You are designing the hinge-side upright of a small framed cabinet door, 334 mm high and 15 mm from front to back. Two a cabinet, 10,000 a year. Measure from the outer edge inward and from mid-height.

Two concealed hinges fit from behind at ±96 mm. Their cups are 26 mm across and 10.5 mm deep, centred 18.5 mm in. Each has two 3.5 x 12 mm screws, 23.5 mm in, 19 mm above and below the cup's centre.

The door's cross rails end 40 mm in and are glued on for good. They have 6 mm dowel holes 16 mm deep, at mid-thickness, 10 and 27 mm from the door's top and bottom.

A panel with cane on its front, 4 mm thick together, fills the window. Its front is 5.2 mm behind the door's front; its edge is 35.5 mm in. It is 257 mm high with 29.5 mm corner radii. Someone leaning on the open door pulls the upper cup toward the outer edge with 237 N.

Cup and panel compete for the same 40 mm of width. The cup's bore leaves 5.5 mm of wood to the outer edge. On the other side, the panel's groove is 5 mm deep and leaves 3.5 mm between itself and the bore.

The outer strip matters most under load. If it held the 237 N alone, its shear would be 237 / (2 × 5.5 × 11.5) = 1.9 MPa; the two screws help. This spot should be tested.

The cup's bore is 11.5 mm deep and leaves 3.5 mm at the front, so the face stays plain. The groove is 4.2 mm wide, with 5 mm of wood in front, and its ends curve with the panel's corners. Four 6 mm holes, 16 mm deep, take the rails' glued dowels.

I make it from 15 mm MDF, sawn, slot-cut along the inner edge, bored from the back, edge-bored and lacquered.

The part in FreeCAD (millimetres):

```python
"""Hinge stile. The origin is its middle: the outer edge lies at x = 20, the door's front at y = -7.5, mid-height at z = 0."""

import FreeCAD as App
import Part
from FreeCAD import Vector

WIDTH = 1100
T = 15
INNER_H = 340
BAY = 358  # the cabinet's open middle, between its two door bays
REVEAL = 2  # the cabinet's top and bottom stand proud of its sides
GROOVE_DEPTH = 5
SIDE_GAP, TOP_GAP, FLOOR_GAP = 3.5, 3.5, 2.5  # between the shut door and the cabinet
STILE_W, RAIL_W = 40, 43
WINDOW_R = 25
LIP = 5  # wood in front of the rattan
PANEL_GROOVE_W = 4.2
RAIL_DOWELS = (10, 27)  # from the door's top or bottom edge
HINGE_PITCH = 192
CUP_D = 26
CUP_DEPTH = 10.5
CUP_EDGE = 9
CUP_SCREW_PITCH = 38
CUP_SCREW_OFFSET = 5
DOWEL_D = 6
# Bores: diameter, depth
FRAME_DOWEL = (DOWEL_D, 16)
CUP_BORE = (CUP_D, CUP_DEPTH + 1)
CUP_PILOT = (2.5, 12)
SIDE_X, DIVIDER_X = (WIDTH - T) / 2 - REVEAL, (BAY + T) / 2
DOOR_W, DOOR_H = SIDE_X - DIVIDER_X - T - 2 * SIDE_GAP, INNER_H - TOP_GAP - FLOOR_GAP
WINDOW_W, WINDOW_H = DOOR_W - 2 * STILE_W, DOOR_H - 2 * RAIL_W
CUP_X = STILE_W / 2 + SIDE_GAP - CUP_EDGE - CUP_D / 2


def pair(pitch, middle=0):
    return middle - pitch / 2, middle + pitch / 2


def drill(body, bore, direction, points):
    """Bores into the body from the points, along `direction`."""
    d, depth = bore
    return body.cut([Part.makeCylinder(d / 2, depth, point, direction) for point in points])


def panel_groove(x, z):
    """The groove round the window whose middle lies at x, z."""
    w, h = WINDOW_W + 2 * GROOVE_DEPTH, WINDOW_H + 2 * GROOVE_DEPTH
    groove = Part.makeBox(w, PANEL_GROOVE_W, h, Vector(x - w / 2, LIP - T / 2, z - h / 2))
    corners = [e for e in groove.Edges if abs(e.Vertexes[0].Y - e.Vertexes[1].Y) > 1e-6]
    return groove.makeFillet(WINDOW_R + GROOVE_DEPTH, corners)


inward = Vector(1, 0, 0)  # from the inner edge
forward = Vector(0, -1, 0)  # from the back

stile = Part.makeBox(STILE_W, T, DOOR_H, Vector(-STILE_W / 2, -T / 2, -DOOR_H / 2))
stile = stile.cut(panel_groove(-(STILE_W + WINDOW_W) / 2, 0))
stile = drill(
    stile, FRAME_DOWEL, inward,
    [Vector(-STILE_W / 2, 0, z) for edge in RAIL_DOWELS for z in pair(DOOR_H - 2 * edge)])
stile = drill(stile, CUP_BORE, forward, [Vector(CUP_X, T / 2, z) for z in pair(HINGE_PITCH)])
stile = drill(
    stile, CUP_PILOT, forward,
    [Vector(CUP_X - CUP_SCREW_OFFSET, T / 2, z) for cup in pair(HINGE_PITCH) for z in pair(CUP_SCREW_PITCH, cup)])

result = stile
Part.show(result)
```
